- Four of these carry a robot's upper body on its base, so 1,200 are needed a year.
- Each stands between two level 6 mm aluminium plates whose facing surfaces are 135 mm apart. Each plate has one 6.6 mm hole on the post's axis.
- The posts form a front and a rear pair, 140 mm apart along the robot.
- Above them rests about 37 kg, including liquid.
- The robot is pushed by a handle with 110 N, 757 mm above the lower plate. With the weight, that puts up to 430 N of compression on a front post and, without liquid, about 270 N of pull on a rear one.
- The upper plate must stay flat on top, since a tray lies on it.
- Dry interior, occasional drips.

Equal length counts for more than strength here, because four posts of unequal length would rock the body. A saw alone can leave them some tenths of a millimetre apart, so I saw 16 mm round bar of 6061-T6 slightly long, face both ends square in the lathe to 135 ± 0.05 mm, and tap them M6, with 16 mm of thread.

The hollow end has 173 mm² of section, so 430 N gives 2.5 MPa. The push also bends each post: 110 / 4 N × 67 mm over 394 mm³ adds about 5 MPa. Both are small. The diameter leaves 5 mm of wall round the thread and a broad shoulder on each plate.

A plain bar needs no turning on its outside, and either end can go up. Screws come through the plates from outside, so the upper ones can be countersunk flush under the tray. Anodising keeps drips from staining the metal.

The model, in CadQuery:

```python
"""Body post."""

import cadquery as cq

PLATE_T = 6
DECK_Z, SHELF_Z = 185, 326
DECK_TOP = DECK_Z + PLATE_T
END_TAP = 16  # threads in the ends of profiles and posts
POST_D = 16


def tapped_profile(section, length, ports, d):
    """A length of a profile, with its screw ports tapped at both ends."""
    taps = (
        cq.Workplane("XY")
        .pushPoints([(x, y, z) for x, y in ports for z in (0, length - END_TAP)])
        .cylinder(END_TAP, d / 2, centered=(True, True, False))
    )
    return section.extrude(length).cut(taps)


def rod(d, length, thread):
    section = cq.Workplane("XY").circle(d / 2)
    return tapped_profile(section, length, [(0, 0)], thread)


result = rod(POST_D, SHELF_Z - DECK_TOP, 6)
```
